Two cheeks, a left and a right one, form the fork at each end of a scissor arm on a lift platform; this is the right one, 480 a year. Taking the pivot axis as datum, with x pointing away from the arm and the cheek seen from outside, the 80 mm wide arm bar has its centre line at y = -40 and ends at x = -70.5, and its flat face offers M6 threads at x = -83 and -135, y = -20 and -60, and two 5 mm dowels standing 5 mm proud at the same x on the centre line. The cheek holds a sealed bearing 17 × 30 × 7 mm on the pivot axis, clears a 39 mm wide lug with a 20 mm crown radius beside its inner face, swings through 32 degrees and carries half of a 0.66 kN pivot load.

A flat plate can do this job, because the eye only has to be carried 40 mm sideways from the bar's centre line. I cut it by laser from 9.53 mm 6061 plate, then bore the bearing seat, which needs a closer fit than a laser edge gives.

The thickness follows from the bearing: a 7 mm deep seat leaves a 2.5 mm lip on the inner side, with a 26 mm hole that touches only the outer ring. The seat is 29.98 mm for a light press, and the bearing goes in from outside. The eye's 24 mm radius leaves 9 mm of metal round the bearing.

Large radii, 70 mm at the heel and 25 mm at the throat, lead the eye into the 80 mm wide seat without a sharp corner. Two blind 5 mm holes, 5.5 mm deep, take the dowels and so fix the eye's position; four countersunk M6 screws only clamp.

The model, in FreeCAD:

```python
"""Right cheek."""

import math
import FreeCAD as App
import Part
from FreeCAD import Vector

PLATE = 9.53
LEAD_IN = 0.5
CLEAR = {3: 3.4, 4: 4.5, 5: 5.5, 6: 6.6, 8: 9}
SINK = 2.24  # ISO 10642: head across, in thread diameters
DOWEL_D = 5
ARM_DOWEL_HOLE = 5.5
ARM_W = 80
CRANK, ARM_SLOT = ARM_W / 2, ARM_W / 4
CHEEK_L, CHEEK_HEEL, CHEEK_THROAT, EYE_R, HEEL_R, THROAT_R = 152, 55, 48, 24, 70, 25
CHEEK_SEAT = -109
CHEEK_PITCH = 52
ARM_THREAD = 6
CHEEK_SCREWS = [(CHEEK_SEAT + a * CHEEK_PITCH / 2, CRANK + b * ARM_SLOT) for a in (1, -1) for b in (1, -1)]
CORNER_R = 2
CHEEK_DOWELS = [(x, CRANK) for x, _ in CHEEK_SCREWS[::2]]
PIVOT_OD = 30
PIVOT_W = 7
PIVOT_LIP = 26
PIVOT_SEAT = PIVOT_OD - 0.02


def polar(radius, angle, about=(0, 0)):
    return about[0] + radius * math.cos(math.radians(angle)), about[1] + radius * math.sin(math.radians(angle))


def tangent(point, radius, hand, about=(0, 0)):
    """Where a line from the point touches a circle; hand 1 is anticlockwise from the point."""
    x, y = point[0] - about[0], point[1] - about[1]
    return polar(radius, math.degrees(math.atan2(y, x) + hand * math.acos(radius / math.hypot(x, y))), about)


def round_corners(solid, radius, points):
    """Fillet the upright edges of the plate at the given outline corners."""
    middles = [Vector(x, y, PLATE / 2) for x, y in points]
    edges = [e for e in solid.Edges if any(e.CenterOfMass.distanceToPoint(m) < 1e-3 for m in middles)]
    return solid.makeFillet(radius, edges)


def cheek_blank():
    heel, throat = (-CHEEK_HEEL, ARM_W), (-CHEEK_THROAT, 0)
    back = [(-CHEEK_L, ARM_W), (-CHEEK_L, 0)]
    eye = tangent(heel, EYE_R, -1), tangent(throat, EYE_R, 1)
    points = [Vector(x, y, 0) for x, y in (eye[0], heel, *back, throat, eye[1])]
    arc = Part.Arc(points[-1], Vector(EYE_R, 0, 0), points[0]).toShape()
    outline = Part.Wire(Part.makePolygon(points).Edges + [arc])
    blank = Part.Face(outline).extrude(Vector(0, 0, PLATE))
    blank = round_corners(blank, HEEL_R, [heel])
    blank = round_corners(blank, THROAT_R, [throat])
    return round_corners(blank, CORNER_R, back)


def countersink(x, y, radius, sink_radius):
    """A 90 degree countersink in the top of the plate."""
    depth = sink_radius - radius
    return Part.makeCone(radius, sink_radius, depth, Vector(x, y, PLATE - depth))


def arm_plate(plate, screws, dowels):
    plate = plate.cut(Part.makeCylinder(PIVOT_LIP / 2, PLATE))
    plate = plate.cut(Part.makeCylinder(PIVOT_SEAT / 2, PIVOT_W, Vector(0, 0, PLATE - PIVOT_W)))
    plate = plate.cut(countersink(0, 0, PIVOT_SEAT / 2, PIVOT_OD / 2 + LEAD_IN))
    for x, y in screws:
        plate = plate.cut(Part.makeCylinder(CLEAR[ARM_THREAD] / 2, PLATE, Vector(x, y, 0)))
        plate = plate.cut(countersink(x, y, CLEAR[ARM_THREAD] / 2, SINK * ARM_THREAD / 2))
    for x, y in dowels:
        plate = plate.cut(Part.makeCylinder(DOWEL_D / 2 - 0.1, ARM_DOWEL_HOLE + 1, Vector(x, y, 0)))
        plate = plate.cut(Part.makeCylinder(DOWEL_D / 2, ARM_DOWEL_HOLE, Vector(x, y, 0)))
    return plate


def make_left_cheek():
    return arm_plate(cheek_blank(), CHEEK_SCREWS, CHEEK_DOWELS)


left = make_left_cheek()
result = left.mirror(Vector(0, 0, 0), Vector(0, 1, 0))
Part.show(result)
```
